Design the bottom of a flameproof transformer tank, water tested at 1.5 MPa and used in wet mine roadways. 300 a year.

Datum: mid-length, centreline, and the underside of the two side strips (z = 0). The strips are horizontal and cover y = 345.5 to 445.5 on each side. The end flanges' inner faces are 1,806 mm apart. The lower edge of their openings is an arc of 440 mm radius, centred at z = 264.

Inside, five upright saddles at x = 0, ±521 and ±860 carry a core of about 1,280 kg. Outside, six posts at x = 0 and ±521, y = ±179, carry the tank. Saddles and posts will be cut to your shape. Stay above z = -229, the level of the skid.

A drain boss with a flat foot, 45 mm in diameter and bored for an M20 plug, meets the underside at x = 260 on the centreline.

Pressure decides the shape. A flat plate spanning the 691 mm between the strips would see 1.5 × 691² / 8 = 89.5 kNmm per mm of length, and would have to be about 42 mm thick to stay at 300 MPa. Rolled to an arch, 8 mm is enough: 1.5 × 444 / 8 = 83 MPa of hoop stress. S355 leaves room for the local loads of saddles and posts.

The outside radius is 452 mm, about the same centre as the flange openings. The inner face then lies 4 mm outside the opening's edge, which leaves a ledge for the inner seam. The arch is 188 mm deep.

The plate is laser cut and rolled. Its long edges are then milled level, so that each lies on its strip with a land about 10 mm wide.

On the curve, the drain boss would stand off by 0.56 mm at its sides. I mill a flat seat of 45.5 mm, 1 mm deep, which leaves 7 mm of plate round a 26 mm hole.

The part in FreeCAD (millimetres):

```python
"""Floor, drawn upside down: z = 0 is the centre of its arch, and the long edges that meet the strips lie at z = 264."""

import math

import FreeCAD as App
import Part
from FreeCAD import Vector

TANK_L = 1806  # between the flanges
ARCH_RISE = 92
SHELL_R, SHELL_T = 452, 8  # roof and floor
WALL_H = 688
STRIP_T = 12
WELD_PLAY = 0.5  # of a piece that is set into another for welding
DRAIN_X = 260
DRAIN_D = 45
DRAIN_HOLE = 26
DRAIN_SEAT = 1
SHELL_EDGE = WALL_H / 2 + STRIP_T - ARCH_RISE  # the long edges of roof and floor, from their centre


def rolled_plate():
    """Roof or floor about its own centre, arch upward; the long edges are bevelled to lie on the closing strips."""
    x = -TANK_L / 2
    r_in = SHELL_R - SHELL_T
    y_out = math.sqrt(SHELL_R**2 - SHELL_EDGE**2)
    y_in = math.sqrt(r_in**2 - SHELL_EDGE**2)
    out_1, out_2 = Vector(x, -y_out, SHELL_EDGE), Vector(x, y_out, SHELL_EDGE)
    in_1, in_2 = Vector(x, -y_in, SHELL_EDGE), Vector(x, y_in, SHELL_EDGE)
    profile = Part.Wire([
        Part.Arc(out_1, Vector(x, 0, SHELL_R), out_2).toShape(),
        Part.LineSegment(out_2, in_2).toShape(),
        Part.Arc(in_2, Vector(x, 0, r_in), in_1).toShape(),
        Part.LineSegment(in_1, out_1).toShape(),
    ])
    return Part.Face(profile).extrude(Vector(TANK_L, 0, 0))


floor = rolled_plate()
seat = Part.makeCylinder((DRAIN_D + WELD_PLAY) / 2, SHELL_T, Vector(DRAIN_X, 0, SHELL_R - DRAIN_SEAT))
floor = floor.cut(seat)  # a flat seat for the boss
hole = Part.makeCylinder(DRAIN_HOLE / 2, 3 * SHELL_T, Vector(DRAIN_X, 0, SHELL_R - 2 * SHELL_T))
floor = floor.cut(hole)

result = floor
Part.show(result)
```
